- Middle shaft of the two-stage spur gear that rolls a robot's forearm.
- Datum: outer end of the front bearing, distances along the axis.
- Taper roller bearings with 25 mm bore at 0 to 16 and 113 to 129 mm.
- Driven by a wheel at 19 to 42 mm: 36 mm bore, keyway 10 mm wide.
- It drives the forearm's wheel at 45 to 101 mm: module 3, 99 teeth, profile shift -0.4, centre distance 171 mm, ratio 6.6 : 1.
- Torque: 210 Nm rated and 510 Nm peak, both ways, at up to 165 rpm.
- The forearm's wheel grows a little in hardening. The centre distance is trimmed at assembly.
- Oil bath.
- 600 a year.

A ratio of 6.6 to 99 teeth leaves 15 teeth here. So few would be undercut, so they get a profile shift of +0.4, which matches the wheel's -0.4 and keeps the centre distance at 171 mm.

The teeth are cut into the shaft itself. Their root is only 39.9 mm across; a loose pinion on a 32 mm shaft would have 4 mm left under its teeth, before any keyway.

At peak the teeth carry 510 Nm / 22.5 mm = 22.7 kN. Over 56 mm of module 3, with a tooth form factor of about 2.5, that is about 340 MPa at the root, which calls for case-hardened 16MnCr5. The teeth are 59 mm wide, so they cover the wheel. They are thinned by 0.11 mm for its growth.

The collar beside them is 39 mm, just under the root, so the hob runs out freely. It is also the driven wheel's shoulder. That wheel is shrunk on at 36.05 mm, with an estimated grip of 830 Nm; the key is a reserve.

CAD program (build123d, mm):

```python
"""Lay shaft, along z. The brief's datum lies at z = -134, and its distances run from there toward -z."""

import math
from typing import NamedTuple
from build123d import *

X, Y, Z = Vector(1, 0, 0), Vector(0, 1, 0), Vector(0, 0, 1)
DRAFT = 1
LEAD_IN = 0.8  # chamfer where no other is given; this shaft's edges get 0.5
SEAT_IN = 0.024
BACKLASH, FAST_PLAY, SLOW_PLAY = 0.08, 0.1, 0.11  # off each gear's teeth; off those of the two meshes of axis 4, whose large wheels grow in the quench


def place(at, way=Z):
    """A frame at a point, its z along way."""
    way = Vector(way).normalized()
    across = Y if abs(way.X) > 0.9 else X
    return Location(Plane(at, x_dir=across - way * across.dot(way), z_dir=way))


def polar(r, angle):
    return r * math.cos(math.radians(angle)), r * math.sin(math.radians(angle))


def spaced(count, start=0):
    return [start + 360 * k / count for k in range(count)]


def tangents(circles):
    """For circles (x, y, r) in anticlockwise order: the angles at which a belt round them meets and leaves each."""
    leaves = [math.degrees(math.atan2(b[1] - a[1], b[0] - a[0]) - math.acos((a[2] - b[2]) / math.dist(a[:2], b[:2])))
              for a, b in zip(circles, circles[1:] + circles[:1])]
    return [(meets, meets + (left - meets) % 360) for meets, left in zip(leaves[-1:] + leaves[:-1], leaves)]


def chain(arcs):
    """The face inside a row of arcs (start, middle, end) or sharp corners, joined by straight lines."""
    edges = []
    for arc, following in zip(arcs, arcs[1:] + arcs[:1]):
        if len(arc) == 3:
            edges.append(Edge.make_three_point_arc(*arc))
        if (following[0] - arc[-1]).length > 1e-6:
            edges.append(Edge.make_line(arc[-1], following[0]))
    face = Face(Wire(edges))
    return face if face.normal_at().Z > 0 else -face


def belt(circles, grow=0):
    """The outline of a belt round circles (x, y, r), or of one circle."""
    circles = [(x, y, r + grow) for x, y, r in circles]
    if len(circles) == 1:
        return Pos(*circles[0][:2]) * Face(Wire.make_circle(circles[0][2]))
    return chain([[Vector(x, y) + Vector(polar(r, t)) for t in (a, (a + b) / 2, b)] for (x, y, r), (a, b) in zip(circles, tangents(circles))])


def polygon(points, radius=0):
    """The outline through corners (x, y) or (x, y, radius), each rounded."""
    arcs = []
    for before, corner, after in zip(points[-1:] + points[:-1], points, points[1:] + points[:1]):
        at, r = Vector(*corner[:2]), corner[2] if len(corner) > 2 else radius
        back, on = (Vector(*before[:2]) - at).normalized(), (Vector(*after[:2]) - at).normalized()
        half = math.acos(max(back.dot(on), -1)) / 2
        arcs.append([at + back * (r / math.tan(half)), at + (back + on).normalized() * (r / math.sin(half) - r), at + on * (r / math.tan(half))] if r else [at])
    return chain(arcs)


def level(axis, at):
    """The plane across an axis: (y, z) across x, (x, z) across y, (x, y) across z."""
    return {"x": Plane.YZ.offset(at), "y": Plane.XZ.offset(-at), "z": Plane.XY.offset(at)}[axis]


def slab(face, axis, low, high, edges=(0, 0), root=None, slope=DRAFT):
    """An outline extruded along an axis from low to high, the edges of its two ends rounded.
    With a root, the outline holds at that height and the walls draw in from it at the slope, or out if that is negative."""
    way = {"x": X, "y": Y, "z": Z}[axis]
    if root is None:
        solid = Solid.extrude(level(axis, low) * face, way * (high - low))
    else:
        halves = [(Solid.extrude(level(axis, root) * face, way * (end - root)), way * (end - root)) for end in (low, high) if end != root]
        halves = [half.draft([f for f in half.faces() if abs(f.normal_at().dot(way)) < 0.5], Plane(way * root, z_dir=out), slope) for half, out in halves]
        solid = halves[0].fuse(halves[1]).solid() if halves[1:] else halves[0]
    for at, radius in zip((low, high), edges):
        if radius:
            solid = solid.fillet(radius, [e for e in solid.edges() if all(abs((e @ t).dot(way) - at) < 1e-4 for t in (0, 0.5, 1))])
    return solid


def section(profile):
    """A turned piece's half section, from corners (radius, z)."""
    return Plane.XZ * polygon(profile)


def spun(profile, frame=Location()):
    return frame * Solid.revolve(section(profile), 360, Axis.Z)


def stepped(outside, inside=None, start=0, lead=LEAD_IN):
    """Corners (radius, z) of a turned piece from steps (diameter, up to z); outer corners get a lead-in."""
    def side(steps):
        ends = [start, *(z for _, z in steps)]
        return [(d / 2, z) for (d, _), low, high in zip(steps, ends, ends[1:]) for z in (low, high)]
    sharp = side(outside) + (side(inside)[::-1] if inside else [(0, outside[-1][1]), (0, start)])
    profile = []
    for before, (r, z), after in zip(sharp[-1:] + sharp[:-1], sharp, sharp[1:] + sharp[:1]):
        back, on = Vector(before) - Vector(r, z), Vector(after) - Vector(r, z)
        size = min(lead, back.length * 0.6, on.length * 0.6)
        broken = r and size > 0.1 and on.cross(back).Z > 0
        profile += [(round(r + v.X / v.length * size, 3), round(z + v.Y / v.length * size, 3)) for v in (back, on)] if broken else [(r, z)]
    return profile


class Pocket(NamedTuple):
    """A milled face, bore or pocket: its floor, the circles that its wall runs round, and its height.
    band: how far inward from the wall there is metal; keep: a spigot that stays; fit: finished, with a lead-in."""
    floor: Location
    circles: list
    depth: float
    band: float = 0
    keep: float = 0
    fit: bool = False

    def to(self, frame):
        return self._replace(floor=frame * self.floor)

    def solids(self):
        r, high, inner = self.circles[0][2], self.depth, self.keep / 2
        if len(self.circles) > 1:
            return [self.floor * slab(belt(self.circles) - belt([(0, 0, inner)]) if inner else belt(self.circles), "z", 0, high)]
        mouth = [(r, high - LEAD_IN), (r + LEAD_IN, high)] if self.fit and not inner else [(r, high)]
        return [spun([(inner, 0), (r, 0), *mouth, (inner, high)], self.floor)]


def tools(cuts):
    return [solid for cut in cuts for solid in cut.solids()]


class Gear(NamedTuple):
    """Involute spur teeth of 20 degrees from z = low to high, one tooth on +x."""
    module: float
    teeth: int
    low: float
    high: float
    backlash: float = BACKLASH
    shift: float = 0

    @property
    def r(self):
        return self.module * self.teeth / 2

    @property
    def tip(self):
        return self.module * (self.teeth + 2 + 2 * self.shift)

    def gaps(self):
        pressure, root, top = math.radians(20), self.r - (1.25 - self.shift) * self.module, self.tip / 2 + 0.4 * self.module
        base, thickness = self.r * math.cos(pressure), self.module * (math.pi / 2 + 2 * self.shift * math.tan(pressure)) - self.backlash

        def flank(r, side):
            roll = math.acos(min(base / r, 1))
            tooth = thickness / (2 * self.r) + math.tan(pressure) - pressure - math.tan(roll) + roll
            return Vector(polar(r, side * (180 / self.teeth - math.degrees(tooth))))
        start = max(base, root)
        radii = (start, (2 * start + top) / 3, top)
        foot = [[flank(root, 1)], [flank(root, -1)]] if root < base else []
        gap = slab(chain([[flank(r, -1) for r in radii], [flank(r, 1) for r in radii[::-1]], *foot]), "z", self.low - 0.5, self.high + 0.5)
        return [Rot(0, 0, a) * gap for a in spaced(self.teeth, 180 / self.teeth)]


def key_outline(width, length, z):
    return [(0, z - (length - width) / 2, width / 2), (0, z + (length - width) / 2, width / 2)]


def key_seat(width, height, length, floor, z):
    return Pocket(place((floor, 0, 0), X), key_outline(width, length, z), height)


GEAR_FLOOR_X = -150
GEAR_JOINT_X = -245
LAY_WHEEL = Gear(2, 107, -176, -153, FAST_PLAY)
LAY_PINION = Gear(3, 15, -237, -178, SLOW_PLAY, 0.4)
LAY_BEARING = (25, 52, 16)
LAY_REAR_X = GEAR_JOINT_X - 2 - LAY_BEARING[2]
LAY_SEAT = (36, 0.05)
LAY_KEY = (10, 8, 22, 13, -164)
LAY_SHAFT = stepped([(LAY_BEARING[0] + SEAT_IN, LAY_REAR_X + LAY_BEARING[2]), (32, LAY_PINION.low), (LAY_PINION.tip, LAY_PINION.high), (39, LAY_WHEEL.low),
                     (sum(LAY_SEAT), LAY_WHEEL.high), (32, GEAR_FLOOR_X), (LAY_BEARING[0] + SEAT_IN, GEAR_FLOOR_X + LAY_BEARING[2])], start=LAY_REAR_X, lead=0.5)
profile = LAY_SHAFT
gear = LAY_PINION
cuts = [key_seat(*LAY_KEY)]
keyway = None

with BuildPart() as piece:
    revolve(section(profile), Axis.Z)
    add(gear.gaps() + tools(cuts), mode=Mode.SUBTRACT)
    if keyway:
        with BuildSketch():
            Rectangle(keyway[1], keyway[0], align=(Align.MIN, Align.CENTER))
        extrude(amount=300, both=True, mode=Mode.SUBTRACT)

result = piece.part
```
